This part carries a robot joint's torque from its gear to the next link. Heights count from the link teeth's pitch plane toward the gear.

- Gear ring: Ø85, bore Ø64.2, face at 15 mm, ten M4 threads 11 deep on Ø77 from 0°, a Ø4 dowel hole at 18° on that circle. Grease behind it must stay in.
- Teeth: 24 divisions, Ø84.6 to Ø94.8, flanks 30° to the seam, tips 1.1 mm past the pitch plane. Wide tooth at 93.8°, 12 mm hollow at 266.3°.
- Clamp: 30° flank from 2.8 mm at Ø94.8 to Ø89.4.
- The next link is open inside Ø84.6.
- Motor shaft bearing: Ø37, from 9.8 to 16.8 mm, with a 1.5 mm spring before it.
- Cable tube: Ø15.03 end, bore Ø12, held from 3.3 to 8.3 mm.
- A fixed ring of Ø95.4 surrounds the part.
- Peak torque: 150 N m.
- 12,000 a year.

Everything here shares one axis, so I turn the flange from 7075-T6 and then cut the teeth and drill it.

Ten M4 × 20 screws go in from the link side through a 12.5 mm web, and 7.5 mm of thread holds in the gear. At 150 N m each must hold 150 / 0.0385 / 10 = 390 N by friction. Their heads lie in a recess inside the teeth and reach into the next link's open bore. A dowel sets the angle.

On the gear side a 2 mm deep pilot centres the Ø85 ring. An O-ring groove, 0.75 mm deep for a 1 mm cord, lies inside the screw circle, so grease can't creep out along the threads.

The bearing bore is Ø37.03, a sliding fit, because the spring must be able to push the outer ring. Below it a Ø15 bore grips the cable tube over 5 mm, and a Ø13 lip stops it.

CAD program (CadQuery, mm):

```python
"""Large output flange."""

from math import cos, radians, sin, tan
import cadquery as cq

CLEARANCE = {3: 3.4, 4: 4.5, 6: 6.6}
SLIP = 0.02
BEARING_PLAY = 0.015
LEAD_IN = 0.5
CORD = 1
CORD_GROOVE = 1.5
CORD_DEPTH = 0.75
FLANK = 30  # of the face teeth and the clamp's vee
DOWEL_LENGTH = 8

# The toothed rim. Radii; heights count from the teeth's pitch plane.
bore = 42.3
neck = 44.7
rim = 47.4
land = 2.8  # thickness of the rim at its edge
teeth = 24
tip = 1.1  # height of the teeth
hollow = 12  # width of the one wide hollow that clocks the seam
root = land + (rim - neck) * tan(radians(FLANK))
quarter = 90 / teeth
slope = tan(radians(FLANK)) * sin(radians(quarter))
grooves = [90 + quarter + 360 / teeth * k for k in range(1, teeth)]
hollow_at = -90 - quarter
hollow_floor = tip + 0.15

m = 4  # gear and flange screws
web = 2.5  # outer face of the output flange, from the seam
tube_seat = 5
gear_face = 15  # from the seam
spline_r = 42.5
flange_screws = 10
flange_screw_r = 38.5
dowel = 4
bearing_r = 37 / 2
tube_r = 15 / 2
tube_stop = tube_r - 1
tube_at = web + 0.8
spring_at = tube_at + tube_seat
dowel_at = 180 / flange_screws
cord = 67  # bore of the O-ring in the output flange


def polar(r, angle):
    return r * cos(radians(angle)), r * sin(radians(angle))


def turned(points):
    return cq.Workplane("XZ").polyline(points).close().revolve(360, (0, 0, 0), (0, 1, 0))


def ring(inner, outer, length):
    return turned([(inner, 0), (outer, 0), (outer, length), (inner, length)])


def cord_groove(bore):
    """A face groove for an O-ring of that bore."""
    middle = (bore + CORD) / 2
    return ring(middle - CORD_GROOVE / 2, middle + CORD_GROOVE / 2, CORD_DEPTH)


def drill_point(d):
    return d / 2 * tan(radians(20))


def reamed(d, depth):
    """A blind reamed hole that goes down from the origin."""
    core = d - 0.2
    return turned([(0, 0), (d / 2, 0), (d / 2, -depth), (core / 2, -depth), (core / 2, -depth - 0.6), (0, -depth - 0.6 - drill_point(core))])


depth = tip + 0.1


def groove_section(r):
    side = tan(radians(quarter)) * (r + depth / slope)
    return [(0, slope * r), (side, -depth), (-side, -depth)]


pilot = spline_r + SLIP
flange_outside = [(rim, -tip), (rim, land), (neck, root), (neck, gear_face + 2)]
flange_gear_side = [
    (pilot + LEAD_IN, gear_face + 2), (pilot, gear_face + 2 - LEAD_IN), (pilot, gear_face), (bearing_r + LEAD_IN, gear_face),
    (bearing_r + BEARING_PLAY, gear_face - LEAD_IN), (bearing_r + BEARING_PLAY, spring_at), (tube_r + 0.3, spring_at), (tube_r, spring_at - 0.3),
    (tube_r, tube_at), (tube_stop, tube_at), (tube_stop, web + 0.4)]
flange_seam_side = [(tube_stop + 0.4, web), (bore, web), (bore, -tip)]

flange = turned(flange_outside + flange_gear_side + flange_seam_side)

# The vee grooves and the wide hollow of a rim. Every flank runs through the centre, so each rim fits its like.
inner, outer = bore - 0.5, rim + 0.5
groove = (
    cq.Workplane("YZ", origin=(inner, 0, 0))
    .polyline(groove_section(inner)).close()
    .workplane(offset=outer - inner)
    .polyline(groove_section(outer)).close()
    .loft(ruled=True)
)
for a in grooves:
    flange = flange.cut(groove.rotate((0, 0, 0), (0, 0, 1), a))

flange = flange.cut(
    cq.Workplane("XY")
    .box(rim - bore + 2, hollow, hollow_floor + depth, centered=(True, True, False))
    .translate((neck, 0, -depth))
    .rotate((0, 0, 0), (0, 0, 1), hollow_at)
)

flange = (
    flange.copyWorkplane(cq.Workplane("XY", origin=(0, 0, gear_face)))
    .polarArray(flange_screw_r, 0, 360, flange_screws)
    .hole(CLEARANCE[m])
)
flange = flange.cut(reamed(dowel, DOWEL_LENGTH / 2).translate((*polar(flange_screw_r, dowel_at), gear_face)))
flange = flange.cut(cord_groove(cord).translate((0, 0, gear_face - CORD_DEPTH)))

result = flange
```
